A small roller switch tells the machine when its paddle has finished a turn. It needs a stand on the plywood deck. One off.

Datum is on the deck, under the middle of the switch's mounting face; x points away from the switch, y to the rear, z up. The switch is 6.4 mm thick. Its two holes, for 2.2 mm screws 13 mm long, are at y -4.4, z 7.8 and at y 4.4, z 4.1. Its tags hang through a slot in the deck that runs from y -16 to y 12 and reaches 0.8 mm under your part.

The paddle's tip sweeps a 44 mm circle about y 29.3, z 57, partly over your part. If it ever jams on the roller, at y 12, z 16.5, it presses with 11 N, rearward as well as down. The position must not creep, since it sets where the paddle parks.

The deck's slot decides the shape. Screws beside it would leave about 2 mm of wood, so a foot 3 mm thick runs forward past the slot's end, and the two deck screws go in there, at y -20 and -27. Two screws also keep the stand from turning.

The post is 15 mm wide and 11 mm high, just enough to surround both switch holes. The paddle passes more than 7 mm above it. The roller stands 4.5 mm behind the post's rear edge, so a jammed paddle's push down helps its push rearward to tip the post about that edge. At worst it pushes square to the 17.1 mm from edge to roller, with 11 x 17.1 = 188 N mm. The nearer deck screw, 27.5 mm ahead of that edge, holds this with 6.8 N, which bends the foot to about 8 MPa.

A depth of 7 mm takes the 6.6 mm of screw that comes through the switch. The screws cut their own thread in 1.8 mm pilot holes.

It is printed in PETG, lying on the face that carries the switch. That face comes out flat, and the pilot holes stand upright, so they print round.

The model, in OpenSCAD:

```openscad
// Switch holder. The origin is on the deck, under the middle of the face that the home switch is screwed to.

$fn = 96;

PLY = 15;
FOOT_H = 3.5;
FOOT_RECESS = 0.5;
UNDER_Z = FOOT_H - FOOT_RECESS;
DECK_Z = UNDER_Z + 2 * PLY;
BAR = 10;
FRONT_Y = -69;  // leg's line meets the rail's
FRONT_ANGLE = 41;
CORNER_R = 1.5;
RAIL_Z = DECK_Z + BAR / 2;
MOTOR_ALONG = 117.5;  // on the front leg
MOTOR_BEHIND = 24;
MOTOR_CLOCK = -135;  // the shaft's way from its middle
SHAFT_OFF = 7;
PADDLE_REACH = 44;
HOME_TILT = 23;
HOME_ROLLER_AT = [7, 14.4];  // the paddle's tip presses the roller down from 16.8 to here; it trips at 14.8, and its travel ends at 14
HOME_PITCH = 9.5;
HOLDER_W = 7;
HOLDER_H = 11;
HOLDER_POST = 15;
HOLDER_FOOT = 31;
HOLDER_FOOT_H = 3;
HOLDER_SCREWS = [-20, -27];
HOLDER_HOLE = 2.6;
HOLDER_PILOT = 1.8;
SIDES = [1, -1];
eps = 0.1;

// A direction in the side view, [y, z], rising by this angle toward the rear.
function way(angle) = [cos(angle), sin(angle)];

MOTOR_AT = [FRONT_Y, RAIL_Z] + way(FRONT_ANGLE) * MOTOR_ALONG - way(90 + FRONT_ANGLE) * MOTOR_BEHIND;
SHAFT_AT = MOTOR_AT + way(FRONT_ANGLE + MOTOR_CLOCK) * SHAFT_OFF;
HOME_ALONG = way(-HOME_TILT);
HOME_UP = way(90 - HOME_TILT);
HOME_AT = SHAFT_AT - HOME_ALONG * HOME_ROLLER_AT[0] - HOME_UP * (PADDLE_REACH + HOME_ROLLER_AT[1]);
HOME_HOLES = [for (end = SIDES) HOME_AT + HOME_ALONG * end * HOME_PITCH / 2];
HOLDER_AT = [HOME_AT[0], DECK_Z];

post = HOLDER_POST / 2;

// The side view, rounded everywhere but at the deck.
module side() {
    below = 2 * CORNER_R;
    intersection() {
        offset(r = -CORNER_R) offset(r = 2 * CORNER_R) offset(delta = -CORNER_R)
            polygon([
                [-HOLDER_FOOT, -below],
                [post, -below],
                [post, HOLDER_H],
                [-post, HOLDER_H],
                [-post, HOLDER_FOOT_H],
                [-HOLDER_FOOT, HOLDER_FOOT_H]
            ]);
        translate([-HOLDER_FOOT - 1, 0])
            square([HOLDER_FOOT + post + 2, HOLDER_H + 1]);
    }
}

module holder() {
    difference() {
        rotate([90, 0, 90])
            linear_extrude(HOLDER_W)
                difference() {
                    side();
                    for (at = HOME_HOLES)
                        translate(at - HOLDER_AT) circle(d = HOLDER_PILOT);
                }
        for (y = HOLDER_SCREWS)
            translate([HOLDER_W / 2, y, -eps])
                cylinder(d = HOLDER_HOLE, h = HOLDER_FOOT_H + 2 * eps);
    }
}

holder();
```
